Behind a spacecraft's dish one part carries the radio units and joins the dish to its boom. From the dish's axis: three amplifiers, 240 × 110 mm, lie radially at 250 mm, at 0°, 90° and 270°; a 100 mm square diplexer sits at the centre and a 60 × 90 mm coupler at (-270, 0), each box with M5 threads 12 mm in from its edges. The dish's drum ring has 24 M5 clearance holes at radius 415 from 7.5°, six subreflector rods end in M5 threads at radius 375 (45°, 51°, 165°, 171°, 285°, 291°), and the boom and its cross arms bring M5 screws from behind at x = -134.5 and -190.5 (y = 0, ±340) and at (±345, 0) and (±415, 0). A cable bundle 25 mm across passes at (-85, -330) and coax at (-270, 130); the amplifiers shed up to 190 W in vacuum, and we need one.

Everything here bolts to one plane, so a flat disc does the job: 6061-T6, 5 mm thick and 860 mm across, which leaves 15 mm outside the ring's screws. Laser cutting places all the holes from one datum.

Heat decides the finish. With a fifth of the back hidden by boom and arms, and 0.03 m² cut away by the openings, 0.43 m² radiates. At emissivity 0.8, 190 W spread evenly settles at (190 / (0.8 × 5.67e-8 × 0.43))^¼ = 314 K; bare metal at 0.1 would pass 500 K. The deck is therefore anodised.

Holes come in two kinds. Boxes and rods have their own threads, so those holes are 5.5 mm clearance and screwed from behind. Ring, boom and cross arms bring screws to the plate, so those holes are tapped M5 in it.

The cable bundle gets a 36 mm hole and the coax a 90 mm one, matched by another at (-270, -130). The bundle has only 5.5 mm round it there, and launch could chafe it on a bare edge. The 36 mm hole is therefore deburred before anodising and, before the cables go in, lined with plastic edging at most 2 mm thick, bonded in place; that leaves at least 3.5 mm round the bundle. Two 110 mm openings between the amplifiers save mass.

CAD program (build123d, mm):

```python
"""Amplifier deck."""

import math
from functools import cache
from build123d import *

UP = (Align.CENTER, Align.CENTER, Align.MIN)
DOWN = (Align.CENTER, Align.CENTER, Align.MAX)
CLEAR = {3: 3.4, 4: 4.5, 5: 5.5, 6: 6.6, 8: 9}  # clearance holes by thread


def polar(r, angle):
    return r * math.cos(math.radians(angle)), r * math.sin(math.radians(angle))


def ring(r, count, start=0):
    return [polar(r, start + k * 360 / count) for k in range(count)]


def corners(x, y):
    return [(x, y), (-x, y), (-x, -y), (x, -y)]


DISH_LOCK = 380
CABLE_HOLE = 36  # as cut; deburred, then lined with bonded plastic edging, at most 2 thick
PAD_HOLES = [(x, y) for x in (-85, 0, 85) for y in (140, 185)]
DISH_UP = 1200  # the boom's holes are measured along it from a point this far from the dish's axis
DRUM_R = 400
AMP_DECK_T = 5
DRUM_HOLES = ring(DRUM_R + 15, 24, 7.5)
AMP_DECK_R = DRUM_R + 30
BOOM_V = (PAD_HOLES[0][1] + PAD_HOLES[1][1]) / 2
BOOM_HOLES = [(DISH_UP + u, BOOM_V + v) for u in (-340, 0, 340) for v in (-28, 28)]
CROSS_HOLES = (DISH_LOCK - 35, DISH_LOCK + 35)
ROD_ANGLES = (108, 228, 348)
ROD_FEET, ROD_TOPS = ([polar(r, angle + side * apart) for angle in ROD_ANGLES for side in (1, -1)] for r, apart in ((375, 57), (225, 5)))
DIPLEXER = 100
AMP_R = 250
AMP_ANGLES = (0, 90, 270)
COUPLER_AT = (-270, 0)
COAX_WAY = (-270, 130)
UNIT_EDGE = 12
UNITS = {  # supplied units: width, length and height
    "Transponder": (180, 165, 115), "Inertial unit": (200, 200, 170), "Relay radio": (170, 210, 120), "Telescope electronics": (170, 260, 130),
    "Radar electronics": (280, 200, 110), "X-band amplifier": (240, 110, 90), "Ka-band amplifier": (240, 110, 90), "Focal plane unit": (110, 190, 150),
    "Array regulator": (260, 220, 140), "Diplexer": (DIPLEXER, DIPLEXER, 90), "Drive coupler": (60, 90, 25)}


def holes(points, d, z, depth):
    """Holes of diameter d in the part being built, from height z upward (downward for a negative depth)."""
    with Locations(*((x, y, z) for x, y in points)):
        Cylinder(d / 2, abs(depth), align=UP if depth > 0 else DOWN, mode=Mode.SUBTRACT)


def unit_holes(name):
    w, l, _ = UNITS[name]
    return corners(w / 2 - UNIT_EDGE, l / 2 - UNIT_EDGE)


AMP_PLACES = [Rot(0, 0, angle) * Pos(AMP_R, 0, 0) for angle in AMP_ANGLES]
AMP_HOLES = [tuple((at * Pos(x, y)).position)[:2] for at in AMP_PLACES for x, y in unit_holes("X-band amplifier")]
DECK_HOLES = AMP_HOLES + unit_holes("Diplexer") + [(COUPLER_AT[0] + x, COUPLER_AT[1] + y) for x, y in unit_holes("Drive coupler")]
DISH_LEAD = (-85, -330)
CROSS_FIX = [(DISH_UP, side * v) for side in (1, -1) for v in CROSS_HOLES]


@cache
def make_amplifier_deck():
    with BuildPart() as deck:
        Cylinder(AMP_DECK_R, AMP_DECK_T, align=DOWN)
        holes(DECK_HOLES + ROD_FEET, CLEAR[5], 0, -AMP_DECK_T)
        holes([(-v, u - DISH_UP) for u, v in BOOM_HOLES + CROSS_FIX] + DRUM_HOLES, 5, 0, -AMP_DECK_T)
        holes([DISH_LEAD], CABLE_HOLE, 0, -AMP_DECK_T)
        holes([polar(260, angle) for angle in (45, 315)], 110, 0, -AMP_DECK_T)
        holes([COAX_WAY, (COAX_WAY[0], -COAX_WAY[1])], 90, 0, -AMP_DECK_T)
    return deck.part


result = make_amplifier_deck()
```
